The sloping front of a laboratory instrument needs a printed-looking face that shows two dial scales and seals the panel round its display. Datum: 0.3 below the middle of the recess's upper edge, x to the right, v up the slope.

- Recess: half-width 101.8 at the top, 99.3 at v −35 and 94.3 at v −64, sides bowed; the lower edge bows down to v −78.3. It is 1.2 deep.
- Raised collars, 37.5 across at the recess floor, at (−23.5, −47.5) and (51.5, −47.5). Each carries a knob 33 across that turns clockwise from 250° to −50°, counted from +x.
- Three red digits, each 10 × 13 with a lit figure 6.1 × 10.1 in its middle, centred at (−23, −15), pitch 10.7.
- A signal lamp at (−43, −10.5).
- A clear window, 48 × 22, will be bonded behind, centred at (−26.5, −15).

It is wiped with alcohol and splashed with chemicals, and the scales must not wear off. 20,000 a year.

Scales that survive alcohol and rubbing should be cut in, not printed on. A laser engraves them 0.3 mm deep in 0.5 mm polyester film, and then cuts the holes and outline in the same setting, so the scales stay true to the collars.

The outline follows the recess with 0.3 mm of play and R4.5 corners. At 0.5 thick the film lies 0.7 below the rim, so a wiping cloth doesn't catch its edge.

Each collar gets a hole 38.1 across, 0.3 mm clear all round. The scale is a ring of six arcs, 1 mm wide at a radius of 22, where the 33 mm knob can't hide it. Breaks between the arcs mark the steps.

The display opening is 30 × 13 and frames the lit figures, with 1.25 to spare at each end. The row of digits is 31.4 long, so the film hides 0.7 of its blank rim at either end. A 4 mm hole shows the lamp. The window behind closes both, and the film round them gives it a bonding face.

CAD program (build123d, mm):

```python
"""Overlay."""

from build123d import *

PANEL_L = 78
OVERLAY_SIDE, OVERLAY_T = [(101.5, 0), (99, -35), (94, -64)], 0.5
KNOBS = [(-23.5, -47.5), (51.5, -47.5)]
COLLAR_D = 37.5
SCALE_R = 22
TICKS = (250, 180, 135, 90, 45, 0, -50)
TICK_GAP = 3
SCALE_W = 1
DISPLAY_AT = (-23, -15)
DIGIT_W = 10
DIGIT_H = 13
LAMP_AT = (-43, -10.5)
LAMP_D = 4
up = lambda z: Plane.XY.offset(z)


def overlay_outline(grow):
    side = [(x + grow, v + grow * k) for (x, v), k in zip(OVERLAY_SIDE, (1, 0, -1))]
    with BuildSketch() as outline:
        with BuildLine():
            right, left = ThreePointArc(*side), ThreePointArc(*[(-x, v) for x, v in side])
            Line(right @ 0, left @ 0)
            ThreePointArc(right @ 1, (0, -PANEL_L - grow), left @ 1)
        make_face()
        fillet(outline.vertices(), 4.5 + grow)
    return outline.sketch


SCALE_ARCS = [(a - TICK_GAP, b + TICK_GAP) for a, b in zip(TICKS, TICKS[1:])]

with BuildPart() as overlay:
    with BuildSketch():
        add(overlay_outline(0))
        with Locations(*KNOBS):
            Circle(COLLAR_D / 2 + 0.3, mode=Mode.SUBTRACT)
        with Locations(DISPLAY_AT):
            Rectangle(3 * DIGIT_W, DIGIT_H, mode=Mode.SUBTRACT)
        with Locations(LAMP_AT):
            Circle(LAMP_D / 2, mode=Mode.SUBTRACT)
    extrude(amount=OVERLAY_T)
    with BuildSketch(up(OVERLAY_T)):
        for start, end in SCALE_ARCS:
            with BuildLine(mode=Mode.PRIVATE):
                arc = CenterArc((0, 0), SCALE_R, end, start - end)
            with Locations(*KNOBS):
                SlotArc(arc, SCALE_W)
    extrude(amount=-0.3, mode=Mode.SUBTRACT)

result = overlay.part
```
